Where a toy robot's acetal crank leaves the gearbox, its 4.6 mm journal needs a bearing in the ABS wall. It turns 14 times a second and presses sideways with up to 9 N when the motor stalls. Measured outward from the robot's middle plane, the wall lies from 10.8 to 12.0 mm and has a 6.5 mm hole. The gear's hub, 6.3 mm across, ends at 10.05 mm inside, and the crank's disc begins at 12.35 mm outside. The journal is fully round from 10.55 mm on. Inside the wall stands a rib 3.6 mm wide, its top 3.3 mm below the crank's axis. The bearing goes in from inside before the gears, and must neither turn nor come out. Grease is available. We need 200,000 a year.

A flanged nylon bush keeps the acetal journal off the ABS wall. The round journal bears on about 1.5 mm of it, so 9 N gives 9/(4.6 x 1.55) = 1.3 MPa, at a rubbing speed of 0.2 m/s. Dry nylon would not last under both at once, but the bush is greased and meets 9 N only in a stall.

The body is 6.4 mm across, for the 6.5 mm hole, and the bore is 4.8 mm. The flange is 7.4 mm across and 0.6 mm thick. Shut in between the wall and the gear's hub, it needs no glue or clip, and 0.15 mm stays free at the hub.

One side of the flange is cut flat, 3.22 mm from the axis. It sits just over the rib, so the bush cannot turn with the crank. A 0.3 mm chamfer leads the body into the wall, and the bore has another at its inner end. It is injection moulded, parted at the back of the flange and gated on its rim.

The model, in CadQuery:

```python
"""Crank bush."""

import cadquery as cq

JOURNAL_PLAY = 0.2
JOURNAL = 4.6
BUSH_D, BUSH_FLANGE, BUSH_X = 6.4, 7.4, (10.2, 10.8, 12.1)


def make_crank_bush():
    """Shut in between wall and gear; the flat of its flange lies on a rib, so that it cannot turn."""
    flat = (
        cq.Workplane("XZ")
        .workplane(offset=BUSH_D / 2 + 0.02)
        .rect(2 * BUSH_FLANGE, 4 * BUSH_X[2])
        .extrude(BUSH_FLANGE)
    )
    return (
        cq.Workplane("XY", origin=(0, 0, BUSH_X[0]))
        .circle(BUSH_FLANGE / 2)
        .extrude(BUSH_X[1] - BUSH_X[0])
        .faces(">Z")
        .workplane()
        .circle(BUSH_D / 2)
        .extrude(BUSH_X[2] - BUSH_X[1])
        .faces(">Z")
        .edges()
        .chamfer(0.3)
        .cut(flat)
        .faces(">Z")
        .workplane(origin=(0, 0, 0))
        .hole(JOURNAL + JOURNAL_PLAY)
        .faces("<Z")
        .edges(cq.selectors.RadiusNthSelector(0))
        .chamfer(0.3)
    )


result = make_crank_bush()
```
